A photoresist pump meters each shot with a steel piston that must never touch the liquid. The flexible seal between them is yours. Sizes in mm; z 0 is the upper face of the seal's clamped rim, with liquid above.

Clamp: the steel plate below has a 45 bore, its upper edge rounded by 0.5, and round it a recess 59.2 across and 1.45 deep, with a 52x1.5 O-ring in its floor. The PTFE block above has a groove 52.5 to 55.5 across, 1 deep, and a roof at z 1.75.

Piston: 40 across, edge radius 1.5. Its top rises 8.5 from z −7.2. A cup in it, 36 across and 7.8 deep, holds a steel cap with an M32x1 outside thread, above it a plain nose 30.6 across and 1.5 long, and its face at z −8.5.

Duty: 172 kPa, resist in PGMEA, 18 to 30 °C, one stroke a minute, replaced yearly after 525,600 strokes. Nothing may rub in the liquid. 1,500 a year.

A sliding seal would rub in the resist, so this one rolls in the 2.5 mm gap between piston and bore. Its wall is 0.2 thick and folds there at a mean radius of (2.5 − 0.2)/2 = 1.15. Pressure stresses the free half turn with 0.172 × 1.15/0.2 = 1 MPa. Near the lower stop the wall spans the gap in a wider arc, of about 2.5 radius, and bears 0.172 × 2.5/0.2 = 2.2 MPa, against a yield of some 10 MPa for PTFE; elsewhere piston and bore carry the wall. Bending strains its surface by 0.1/1.15 = 9%, and a thicker wall would strain more. What rolls from the bore onto the piston also shrinks round by up to (44.8 − 40.2)/44.8 = 10%, and may pleat. Pleating and life over 525,600 strokes are still to be tested.

PTFE stands PGMEA, and the part is turned from rod. Jaws bored to its form back the thin wall while the cup is hollowed.

The crown is 1.5 thick and lies on the steel cap. A collar under it, threaded M32 x 1, draws it back with the piston. 

The rim, 59 x 1.5, is nipped by 0.05. A bead 1 high locks it in the block's groove, above the O-ring.

CAD program (CadQuery, mm):

```python
"""Rolling diaphragm. A top hat, drawn as it is turned."""

import cadquery as cq

PITCH = {2: 0.4, 2.5: 0.45, 3: 0.5, 4: 0.7, 5: 0.8, 6: 1, 8: 1, 10: 1, 11.11: 1.27, 12: 1.5, 16: 1.5, 30: 1, 32: 1}  # fine from M8 on; 11.11 is 7/16-20 UNF
BORE = 45
STROKE = 7.5
OVERRUN = 0.5
TRAVEL = STROKE + 2 * OVERRUN
ROOF = 1.8
CROWN_T = 1.5
FOLD_R = 2
FOLD_T = 0.2
ROLL_RIM, RIM_T, ROLL_EDGE = 59, 1.5, 0.5
BEAD_W, BEAD_H, BEAD_PLAY, BEAD_LEAD = 1.5, 1, 0.1, 0.3  # the dispense block's groove for the bead on the rolling diaphragm
CROWN_Z = ROOF - 0.3 - TRAVEL
ROLL_RING = (52, 52)
GLAND_W = 2
ROLL_BEAD = ROLL_RING[1] + GLAND_W - BEAD_W  # the ring presses on the bead
CAP_D = 32
COLLAR_D, COLLAR_L, COLLAR_THREAD = 35, 6, 4.5


def outline(*corners):
    """A sketch through corners (u, v) or (u, v, radius)."""
    points = [c[:2] for c in corners]
    sketch = cq.Sketch().polygon(points + points[:1])
    for u, v, r in (c for c in corners if len(c) == 3):
        sketch = sketch.vertices(cq.selectors.NearestToPointSelector((u, v, 0))).fillet(r).reset()
    return sketch


def turned(*corners):
    """A profile of (radius, z), revolved."""
    return cq.Workplane("XZ").placeSketch(outline(*corners)).revolve(360, (0, 0, 0), (0, 1, 0))


rim, outer, inner, collar, core = ROLL_RIM / 2, BORE / 2, BORE / 2 - FOLD_T, COLLAR_D / 2, (CAP_D - PITCH[CAP_D]) / 2
web, seat, mouth = CROWN_Z - FOLD_T, CROWN_Z - CROWN_T, CROWN_Z - CROWN_T - COLLAR_L
r0, r1, flank = ROLL_BEAD / 2 + BEAD_PLAY, ROLL_BEAD / 2 + BEAD_W - BEAD_PLAY, BEAD_H - BEAD_LEAD
bead = [(r0, 0), (r0, flank), (r0 + BEAD_LEAD, BEAD_H), (r1 - BEAD_LEAD, BEAD_H), (r1, flank), (r1, 0)]
diaphragm = turned(
    (0, CROWN_Z), (inner, CROWN_Z, FOLD_R - FOLD_T), (inner, 0, ROLL_EDGE), *bead, (rim, 0), (rim, -RIM_T), (outer, -RIM_T, ROLL_EDGE),
    (outer, web, FOLD_R), (collar, web, ROLL_EDGE), (collar, mouth), (core, mouth), (core, seat), (0, seat),
)
thread = cq.Workplane("XY", origin=(0, 0, mouth)).circle(CAP_D / 2).extrude(COLLAR_THREAD)

result = diaphragm.cut(thread)
```
